- Shows a status light on the front of a floor-standing dock.
- Datum: the outside of the dock's front wall, on the light's axis; depths run inward.
- The wall is 2.5 mm thick, with a 3 mm hole.
- The light comes from an LED on a circuit board behind, facing forward. The board's front edge is 4.8 mm deep, and its top face lies 2.4 mm below the axis.
- The guide should bring the light in from over the board, at least 1.5 mm behind its edge.
- It must sit flush outside, and a child's finger must not push it in or pull it out.
- Indoors, wiped with household cleaner. 60,000 a year.

A clear rod through the wall does the job, and the board behind decides its shape. I mould it in clear PC, 7 mm long, so that it ends 2.2 mm behind the board's edge.

The front is 2.92 mm across and 2.5 mm long: it fills the 3 mm hole and ends flush with the wall. Behind it a flange 5.2 mm across rests on the wall's inner face. This sets the depth, stops the guide from coming out forward and gives the adhesive a ring to hold against a push.

The flange would reach below the board's top face, so it is only 1.5 mm thick and ends 0.8 mm ahead of the board. The tail beyond it narrows to 3.2 mm and less, and passes 0.8 mm above the board.

All sections are round, so it can be fitted at any angle.

The part in FreeCAD (millimetres):

```python
"""Light guide."""

import FreeCAD as App
import Part
from FreeCAD import Vector

stem = Part.makeCylinder(1.46, 2.5)
flange = Part.makeCylinder(2.6, 1.5, Vector(0, 0, 2.5))
tip = Part.makeCone(1.6, 1.5, 3, Vector(0, 0, 4))

result = stem.multiFuse([flange, tip]).removeSplitter()
Part.show(result)
```
